The soldering iron hangs from a vertical shaft that turns half a revolution each way. We need the housing for its two bearings.

Datum: the shaft's axis, at the shoulder that carries the lower bearing; y back, z up. The bearings are 20 x 37 x 9 mm and sit at z = 0 to 9 and z = 61 to 70, spaced by a sleeve on the shaft. A wave spring for a 37 mm bore goes under the upper outer ring and gives 100 N at 2 mm height. Both outer rings are then fixed with retaining compound. The housing is carried by a slide whose face is at y = 28, with M5 screws from behind at x = ±14, z = 20 and 50. Below z = -2 a flange turns, and from z = 70 up a stop ring. Loads: up to 70 N sideways from a belt at z = 95.5, 8 N sideways at the iron's tip, at z = -233, and 20 N of weight hanging from the shaft. 300 per year.

Bearing loads are small: the belt's 70 N, overhung by 30 mm past bearings 61 mm apart, puts about 104 N on the upper one, and the tip's 8 N can add 8 x 237.5 / 61 = 31 N. What counts is that both seats are in line.

So it is one piece: 6061-T6 flat bar, sawn, faced to 70 mm and bored. The section is 45 x 50 mm, leaving about 4 mm of wall at the sides, 3.5 mm in front and 9.5 mm toward the slide, where the threads go.

A 32 mm bore runs through, and a 37.03 mm seat is cut at each end. The 2.5 mm shoulders hold the outer rings. The lower seat is 9 mm deep, the upper one 11 mm, for bearing and wave spring. The slight clearance lets the upper ring slide under the spring and leaves a film for the compound.

The four M5 threads lie between the seats, so that they can't distort them.

The model, in OpenSCAD:

```openscad
// R housing.

$fn = 96;

eps = 0.01;

PITCH = [[3, 0.5], [4, 0.7], [5, 0.8], [6, 1], [8, 1.25]];
BLOCK_TOP = 38;
SCREW_UP = 23;
SLIDE_T = 10;
R_Y = -53;
R_HOUSING_W = 45;
R_HOUSING_H = 70;
R_BACK = SCREW_UP - BLOCK_TOP - SLIDE_T - R_Y;
R_HOUSING_SCREWS = [for (x = [-14, 14], z = [20, 50]) [x, z]];
R_BEARING = [20, 37, 9, 26];
R_WAVE_H = 2;
R_SEAT = 37.03;

module top(z) {
    translate([0, 0, z]) children();
}

module under(z) {
    translate([0, 0, z]) rotate([180, 0, 0]) children();
}

module back(y, spots) {
    for (s = spots)
        translate([s[0], y, s[1]]) rotate([-90, 0, 0]) children();
}

module hole(d, depth) {
    translate([0, 0, -depth]) cylinder(d = d, h = depth + eps);
}

module sink(d, rim) {
    depth = (rim - d) / 2;
    translate([0, 0, -depth - eps])
        cylinder(r1 = d / 2 - eps, r2 = rim / 2 + eps, h = depth + 2 * eps);
}

// Bores that fit something, with a lead-in.
module seat(d, depth) {
    hole(d, depth);
    sink(d, d + 0.8);
}

// Blind threads, drilled three pitches deeper.
module tapped(m, depth) {
    pitch = lookup(m, PITCH);
    hole(m, depth);
    hole(m - pitch, depth + 3 * pitch);
}

difference() {
    translate([-R_HOUSING_W / 2, R_BACK - 50, 0])
        cube([R_HOUSING_W, 50, R_HOUSING_H]);
    top(R_HOUSING_H) hole(32, R_HOUSING_H + eps);
    under(0) seat(R_SEAT, R_BEARING[2]);
    top(R_HOUSING_H) seat(R_SEAT, R_BEARING[2] + R_WAVE_H);
    back(R_BACK, R_HOUSING_SCREWS) tapped(5, 9);
}
```
